A toy's remote has a round pad of four keys, and this one steers left or right. The same piece, turned half round, serves the other side.

- Datum, mm: x, y from the pad's centre; z forward of the remote's seam.
- The shell's window leaves 0.17 at z 12.8 and 0.12 at z 18 round this line, x/y: 8.4/±8.6, 13.5/±6.6, 17/±3.2, 18.2/0. The inner side is straight. Behind the window a flat stop lies at z 12.8.
- The next keys' flanges reach x 7.4.
- Below is a silicone sheet, top at z 8.6 and out to x 17, with a dome at 12.4/0: 8.2 wide at its foot and 4 wide on top, at z 11.7. It makes contact after 0.7 of travel; the key must stop at 1.0.
- The remote's face falls away outward and lies near z 18.
- The way it steers must be felt and seen.
- A test push of 110 N on the pad gives each key about 28 N.
- Need: 400,000 a year.

The key is 17 mm long but is sprung at one point near its middle, so rocking is the main problem. Four feet at x 8.75 and 14, y ±6 reach down to z 9.6, exactly 1.0 mm above the sheet. They stand round the dome, so they end the travel of a press on any side before the dome sinks past 1.0, and keep one on either end from tilting the key far. Under 28 N the four bear about 4 MPa, and two alone about 8 MPa.

The two inner feet alone would miss the stop when the key is pressed over the dome or further out: they stand 3.65 mm inward of the dome, so the outer side would tip down. The window's play allows 5° or more, which would sink the dome some 0.3 mm past the 1.0. The outer two prevent that, and at x 14 they clear dome and pockets. They cost the dome some travel when the key is pressed beyond them, as the far side's flange can stay up at its stop and the tilted feet land on their rims. On the outer edge, with the flange up at x 7.7 and the rims at x 14.76, the dome sinks 4.7/7.06 = 0.67 mm, and makes contact at 0.7 once the rims have sunk 0.05 mm into the silicone. On either end, past y 6, it sinks only 9.6/16.4 = 0.59 mm, and the silicone must yield 0.2 mm, so a press there must be firmer.

It is injection moulded in ABS. A flange 1.2 mm thick and 0.7 mm wide rests on the stop at z 12.8. The underside is then at z 11.6, which preloads the dome by 0.1 mm, so the key doesn't rattle.

A solid key some 7 mm thick would sink as it cools. Two pockets therefore core it out to 1.5 mm under the top, with a 1.2 mm web between them that presses the dome.

The top slopes down outward by 11° with the remote's face, has edges rounded to 0.5 mm, and carries an arrow sunk 0.4 mm.

CAD program (CadQuery, mm):

```python
"""Turn key."""

import math
import cadquery as cq

DRAFT = 1.0
SIDE_KEY = [(8.4, -8.6, 0), (8.4, 8.6, 0), (13.5, 6.6), (17, 3.2), (18.2, 0), (17, -3.2), (13.5, -6.6)]
BOARD_T = 1.6
REMOTE_BOARD_Z = 6
KEY_FOOT, KEY_FLANGE, KEY_TRAVEL = 11.6, 1.2, 1.0
KEY_STOP = REMOTE_BOARD_Z + BOARD_T + 1 + KEY_TRAVEL
SIDE_KEY_X = 12.4


def tan(degrees):
    return math.tan(math.radians(degrees))


def outline(points, grow=0.0, z=0.0):
    """A closed wire, grown outward. It runs smoothly through (x, y); (x, y, r) is a corner of that radius."""
    at = [cq.Vector(p[0], p[1], z) for p in points]
    turn = math.copysign(1, sum(a.x * b.y - a.y * b.x for a, b in zip(at, at[1:] + at[:1])))
    ways = [(b - a).normalized() for a, b in zip(at, at[1:] + at[:1])]
    stops = []
    for k, (p, spot) in enumerate(zip(points, at)):
        come, go = ways[k - 1], ways[k]
        mitre = (come + go).cross(cq.Vector(0, 0, turn)) * (1 / (1 + come.dot(go)))
        spot = spot + mitre * grow
        if len(p) > 2 and p[2]:
            convex = math.copysign(1, come.cross(go).z * turn)
            radius, half = max(p[2] + convex * grow, 0.15), math.acos(come.dot(go)) / 2
            crest = spot + (go - come).normalized() * (radius * (1 / math.cos(half) - 1))
            reach = radius * math.tan(half)
            stops.append((spot - come * reach, crest, spot + go * reach))
        else:
            stops.append((spot,) * (len(p) - 1))
    corners = [k for k, stop in enumerate(stops) if len(stop) > 1]
    edges = []
    for a, b in zip(corners, corners[1:] + [corners[0] + len(stops)]):
        if len(stops[a]) == 3:
            edges.append(cq.Edge.makeThreePointArc(*stops[a]))
        run = [stops[a][-1], *(stops[k % len(stops)][0] for k in range(a + 1, b + 1))]
        edges.append(cq.Edge.makeLine(*run) if len(run) == 2 else cq.Edge.makeSpline(run))
    return cq.Wire.assembleEdges(edges)


def prism(points, z0, z1):
    """An outline drawn from z0 to z1; it narrows that way by the draft."""
    wires = [outline(points, 0, z0), outline(points, -abs(z1 - z0) * tan(DRAFT), z1)]
    return cq.Workplane(obj=cq.Solid.makeLoft(wires, True))


def below(top, drop):
    return cq.Workplane(top).workplane(offset=-drop).rect(60, 60).extrude(-20)


def key(points, pocket, top, arrow, feet):
    """A key with a flange, cored out beside its dome, and an arrow sunk in its top plane."""
    button = prism(points, KEY_FOOT + 0.5, 24).intersect(below(top, 0))
    button = button.faces(">Z").edges().fillet(0.5)

    flange = cq.Solid.extrudeLinear(outline(points, 0.7, KEY_FOOT), [], cq.Vector(0, 0, KEY_FLANGE))
    button = button.union(cq.Workplane(obj=flange))

    long = KEY_FOOT + 0.5 - KEY_STOP
    for x, y in feet:  # they land on the silicone sheet round the dome, and keep a long key from rocking
        foot = cq.Solid.makeCone(
            0.8, 0.8 - long * tan(DRAFT), long, cq.Vector(x, y, KEY_FOOT + 0.5), cq.Vector(0, 0, -1)
        )
        button = button.union(cq.Workplane(obj=foot))

    core = prism(pocket, KEY_FOOT - 1, 22).intersect(below(top, 1.5))
    button = button.cut(core).cut(core.mirror("XZ"))

    sunk = (
        cq.Workplane(top)
        .polyline([(-arrow, -0.9), (0, -0.9), (0, -1.9), (arrow, 0), (0, 1.9), (0, 0.9), (-arrow, 0.9)])
        .close()
        .extrude(-0.4)
    )
    return button.cut(sunk)


def make_turn_key():
    pocket = [(9.8, 0.6, 0.5), (16.4, 0.6, 0.5), (15.4, 3.2, 2), (12.8, 5.5, 2), (9.8, 6.8, 0.5)]
    top = cq.Plane(origin=(SIDE_KEY_X, 0, 19.1), xDir=(1, 0, -tan(11)), normal=(tan(11), 0, 1))
    return key(SIDE_KEY, pocket, top, 2.4, [(x, y) for x in (8.75, 14) for y in (6, -6)])


result = make_turn_key()
```
